Design the beam that carries one front rotor of an 800 g three-rotor aircraft. Measure everything outward from the hub's centre.

The hub holds the beam with two vertical M3 screws, at 65 and 97.5 mm, against the flat underside of a plate. Wiring fills the hub out to 45 mm. The motor's axis is vertical, at 375 mm. Its round foot and turning bell are both 25 mm across and overlap the beam's height. A plate under the beam's outer end carries the motor and takes vertical M3 screws at 348 and 355.5 mm.

Full thrust is 7 N upward at the motor, which may rise 2 mm at most through the beam's own bending. The screws leave up to 0.8 mm of float. Cable ties hold a speed controller on top. It flies outdoors in dry weather, and learners will bend a few. Twenty a year.

Stiffness for little mass decides this one. Square 6063-T6 tube, 10 x 10 x 1 mm, has I = 492 mm⁴. With 277.5 mm from the outer hub screw to the motor and 32.5 mm between the hub screws, the motor rises 7 × 277.5² × 310 / (3 × 69,000 × 492) = 1.6 mm. A solid wooden bar of the same outside size would rise about four times as much.

Flat sides bed on the hub plate and the motor plate without saddles. The four 3.4 mm holes go through both walls, so they are drilled in one jig. At the outer hub hole the section modulus falls to 70.7 mm³ and the stress is 27 MPa, which the alloy carries easily.

The tube is 309 mm long, from 51 to 360 mm. Its end stays 2.5 mm off the bell, more than the float. Sawing and drilling need no tooling but that jig, so a bent arm is cheap to replace. It is anodised all over.

The part in build123d (millimetres):

```python
"""Front arm. It lies along +x, with x = 0 at its inner end, 51 mm from the hub's centre, and z = 0 on the tube's axis."""

from build123d import *

OUTER_SCREW = 97.5
FRONT_INNER_SCREW = 65
M3_CLEAR = 3.4
TUBE, TUBE_WALL, TUBE_EDGE = 10, 1, 0.3
ARM_ROOT, ARM_TIP = 51, 360  # the tip stays 2.5 clear of the motor's bell
MOUNT_SCREWS = (348, 355.5)


def arm_tube(length):
    with BuildPart() as tube:
        with BuildSketch(Plane.YZ):
            RectangleRounded(TUBE, TUBE, TUBE_EDGE)
            Rectangle(TUBE - 2 * TUBE_WALL, TUBE - 2 * TUBE_WALL, mode=Mode.SUBTRACT)
        extrude(amount=length)
    return tube.part


FRONT_ARM_HOLES = [r - ARM_ROOT for r in (FRONT_INNER_SCREW, OUTER_SCREW, *MOUNT_SCREWS)]

with BuildPart() as arm:
    add(arm_tube(ARM_TIP - ARM_ROOT))
    with Locations(*[(x, 0) for x in FRONT_ARM_HOLES]):
        Hole(M3_CLEAR / 2)

result = arm.part
```
